Design the axle for a guide roller on a drum lifter's carriage. The roller presses on the mast and keeps the loaded carriage upright. Distances are from the carriage's mid-plane, along the axle, the same to both sides.

- Side plates: from 32 to 38 mm, with 16.1 mm holes.
- Roller: runs on two needle bearings without inner rings, 16 mm bore and 16 mm wide, centred at 23.5 mm. The needles roll directly on this part.
- Load: 6.5 kN across the axle, shared equally by the bearings.
- The axle must stay put when the carriage is jolted, and must come out with ordinary keys when a roller is changed.
- Damp surroundings, greased bearings.
- 3,000 a year, two for each truck.

Needles rolling on the pin call for a hard, ground surface, so I buy hardened 16 mm shaft bar, saw it and machine only the ends. It is blackened, which hardly changes the diameter.

The pin is 76 mm long, flush with the outer faces of both plates. Each end is tapped M10, 21 mm deep, for a socket screw with a washer. The washer covers the hole's edge and bears on the plate, so the pin cannot leave on either side. One size of key takes it out.

The thread reaches under the bearing, so I check the section there. Half the load, 3.25 kN, acts 11.5 mm from the plate's middle and gives 37 N·m. With a 10 mm hole in it, the 16 mm section has a modulus of 341 mm³, so the stress is about 110 MPa. That is modest for this steel.

Half-millimetre chamfers keep the ends from cutting the bearings during assembly.

The part in OpenSCAD (millimetres):

```openscad
// Roller pin.

$fn = 96;

PLATE = 6;
POINT = tan(31);  // height of a 118 degree drill point for each mm of radius
SIDE_GAP = 64;
SIDE_Y = SIDE_GAP / 2 + PLATE;
ROLLER_PIN_D = 16;
PIN_TAP = 21;

d = ROLLER_PIN_D;
length = 2 * SIDE_Y;
thread = 10;
tap_drill = 8.5;
tapped = PIN_TAP;
drilled = tapped + thread / 2;
chamfer = 0.5;
eps = 0.01;

module hole() {
    translate([0, 0, length / 2])
        rotate_extrude()
            polygon([
                [0, eps],
                [thread / 2, eps],
                [thread / 2, -tapped],
                [tap_drill / 2, -tapped],
                [tap_drill / 2, -drilled],
                [0, -drilled - tap_drill / 2 * POINT],
            ]);
}

module pin() {
    rotate_extrude()
        polygon([
            [0, -length / 2],
            [d / 2 - chamfer, -length / 2],
            [d / 2, -length / 2 + chamfer],
            [d / 2, length / 2 - chamfer],
            [d / 2 - chamfer, length / 2],
            [0, length / 2],
        ]);
}

difference() {
    pin();
    hole();
    mirror([0, 0, 1]) hole();
}
```
